When the quadcopter drifts into a wall, this part should touch first and the propeller never. It is removed before folding, so it goes on and off by hand at roughly 5 N. Four per craft, 800,000 a year.

Zero is the rotor axis at ground level; the arm arrives from −x; mm.

- Propeller: 48 in diameter, its blades near z 31.
- Motor pod: 9.1 across at z 20, narrowing 0.55° a side downward. Below z 6.3 is a foot 5.8 wide; you come on from there.
- On the −x side of the pod is a duct 3.8 wide reaching x −6.1. The arm's beam, 5.5 wide, spans z 14.3 to 20 and is hollow underneath.
- Inside that hollow the duct has a ledge at z 16.4, 0.6 deep and 3.3 wide, facing up.
- Inward, the body starts 24 from the axis, its hinge 15.

Keep this part light.

The body is too near for a full ring, and walls only come from outside. A bowed rail covering 53° to each side is enough. It is 1.9 mm thick at a radius of about 31 mm, which leaves over 5 mm to the blade tips in plan. Its ends flare out and up so that they don't snag.

Two 1.7 mm struts in a V carry it. PP suits these thin rods, since it bends and recovers where a stiffer plastic would snap.

The sleeve grips the pod with 0.04 mm of interference at z 20. A loop on the arm's side fits round the duct, so the guard can't turn. From the loop a 1 mm catch rises into the hollow beam, and its 0.45 mm barb hooks on the ledge; a shallow slope under the barb lets a firm pull release it.

It is injection moulded. The parting follows the rail and steps down the struts, and gussets under the rail let the mould open.

The part in CadQuery (millimetres):

```python
"""Guard."""

import cadquery as cq
from math import cos, radians, sin, tan

DRAFT = 1.0
BEAM_W, BEAM_Z0, BEAM_Z1 = 5.5, 14.3, 20
POD_D = 9.1
DUCT_W = 3.7
DUCT_OUT = 6.1
LEDGE_Z = 16.4
SLEEVE_D = 10.9
SLEEVE_Z0 = 10.7
SLEEVE_GRIP = 0.04
CATCH_W, CATCH_T, CATCH_Z0, CATCH_Z1, CATCH_BARB, CATCH_RAMP = 2.2, 1.0, 12.3, 17.5, 0.45, 0.2
LOOP_T = 1.3  # the loop's end, which the catch stands on
STRUT_D, STRUT_Z, STRUT_ANGLE, STRUT_BEND, STRUT_RISE = 1.7, 16.4, 35, 5, 72
RAIL_D, RAIL_Z, RAIL_R = 1.9, 24.7, 30.6
GUSSET_W = 1.1
GUSSET_FOOT = (RAIL_R - GUSSET_W, RAIL_Z - GUSSET_W * tan(radians(STRUT_RISE)))
RAIL = [(0, 31.4, 0.7), (17, 31.2, 0.4), (STRUT_ANGLE, RAIL_R, 0), (45, 31, 0.6), (53, 32.3, 2.5)]  # angle from the arm, radius, rise


def polar(radius, angle):
    return radius * cos(radians(angle)), radius * sin(radians(angle))


def pin(d, z0, z1, draft=DRAFT):
    """A round of diameter d at z0 that narrows toward z1 by the draft."""
    height = abs(z1 - z0)
    direction = cq.Vector(0, 0, 1 if z1 > z0 else -1)
    cone = cq.Solid.makeCone(d / 2, d / 2 - height * tan(radians(draft)), height, cq.Vector(0, 0, z0), direction)
    return cq.Workplane(obj=cone)


def slab(x0, x1, y0, y1, z0, z1, draft=DRAFT):
    """A rectangle at z0 that narrows toward z1 by the draft."""
    inset = abs(z1 - z0) * tan(radians(draft))
    return (
        cq.Workplane("XY", origin=((x0 + x1) / 2, (y0 + y1) / 2, z0))
        .rect(x1 - x0, y1 - y0)
        .workplane(offset=z1 - z0)
        .rect(x1 - x0 - 2 * inset, y1 - y0 - 2 * inset)
        .loft(ruled=True)
    )


def strut_path():
    """Radius and height of a strut's start, the two ends of its bend, and its end in the rail."""
    rise = radians(STRUT_RISE)
    bend_z = STRUT_Z + STRUT_BEND * (1 - cos(rise))
    bend_r = RAIL_R - (RAIL_Z - bend_z) / tan(rise)
    return [(SLEEVE_D / 2 - 0.6, STRUT_Z), (bend_r - STRUT_BEND * sin(rise), STRUT_Z), (bend_r, bend_z), (RAIL_R, RAIL_Z)]


def rail_points():
    left = [(*polar(radius, angle), RAIL_Z + rise) for angle, radius, rise in RAIL]
    return [(x, -y, z) for x, y, z in left[:0:-1]] + left


def sleeve_room():
    """The pod's, the duct's and the beam's room in the sleeve."""
    return [
        pin(POD_D - SLEEVE_GRIP, BEAM_Z1, SLEEVE_Z0, draft=0.5),
        slab(-DUCT_OUT - 0.1, 0, -DUCT_W / 2 - 0.13, DUCT_W / 2 + 0.13, BEAM_Z0, SLEEVE_Z0, 0.5),
        slab(-9, 0, -DUCT_W / 2 - 0.13, DUCT_W / 2 + 0.13, BEAM_Z0, CATCH_Z0, 0.5),
        slab(-9, 0, -BEAM_W / 2 - 0.15, BEAM_W / 2 + 0.15, BEAM_Z0, BEAM_Z1 + 1, -DRAFT),
    ]


def catch_strip(x0, z1):
    """The width of the guard's catch, from x0 toward the pod."""
    return slab(x0, 1.3 - DUCT_OUT, -CATCH_W / 2 - 0.05, CATCH_W / 2 + 0.05, SLEEVE_Z0, z1, 0.5)


def make_guard():
    start, low, high, end = strut_path()

    # The sleeve, with a loop that keys on the pod's duct
    guard = pin(SLEEVE_D, STRUT_Z, BEAM_Z1, draft=0.5).union(pin(SLEEVE_D, STRUT_Z, SLEEVE_Z0, draft=0.7))
    guard = guard.union(slab(-DUCT_OUT - 0.1 - LOOP_T, 0, -BEAM_W / 2 - 0.08, BEAM_W / 2 + 0.08, BEAM_Z0, SLEEVE_Z0, 0.5))

    # The rail, whose rounded ends flare out and up
    bow = cq.Edge.makeSpline([cq.Vector(*point) for point in rail_points()])
    along = bow.tangentAt(0)
    rail = (
        cq.Workplane(cq.Plane(bow.startPoint(), cq.Vector(0, 0, 1).cross(along).cross(along), along))
        .circle(RAIL_D / 2)
        .sweep(cq.Workplane(obj=bow))
    )
    rail = rail.faces("%PLANE").edges().fillet(0.8)
    guard = guard.union(rail)

    # Two struts in a V
    path = cq.Workplane("XZ").moveTo(*start).lineTo(*low).tangentArcPoint(high, relative=False).lineTo(*end).wire()
    strut = cq.Workplane("YZ", origin=(start[0], 0, start[1])).circle(STRUT_D / 2).sweep(path)
    # A gusset fills the corner under the rail, so that the mould opens
    gusset = (
        cq.Workplane("XZ")
        .polyline([GUSSET_FOOT, end, (GUSSET_FOOT[0] + 0.05, RAIL_Z)])
        .close()
        .extrude(STRUT_D / 2 + 0.03, both=True)
    )
    strut = strut.union(gusset)
    for a in (-STRUT_ANGLE, STRUT_ANGLE):
        guard = guard.union(strut.rotate((0, 0, 0), (0, 0, 1), a))

    for room in sleeve_room():
        guard = guard.cut(room)

    # A catch rises from the loop into the arm's channel, and its barb snaps on to the duct's ledge
    face, tip = -DUCT_OUT - 0.1, CATCH_BARB - DUCT_OUT
    catch = (
        cq.Workplane("XZ")
        .polyline([
            (face - 0.06, SLEEVE_Z0),
            (face, LEDGE_Z),
            (tip, LEDGE_Z + CATCH_RAMP),
            (tip - 0.02, LEDGE_Z + CATCH_RAMP + 0.15),
            (face - 0.1, CATCH_Z1),
            (face - CATCH_T + 0.25, CATCH_Z1),
            (face - CATCH_T - 0.05, CATCH_Z0 + 0.4),
            (face - LOOP_T, CATCH_Z0),
            (face - LOOP_T + 0.02, SLEEVE_Z0),
        ])
        .close()
        .extrude(CATCH_W, both=True)
    )
    strip = catch_strip(-9, CATCH_Z1)
    return guard.cut(strip).union(catch.intersect(strip))


result = make_guard()
```
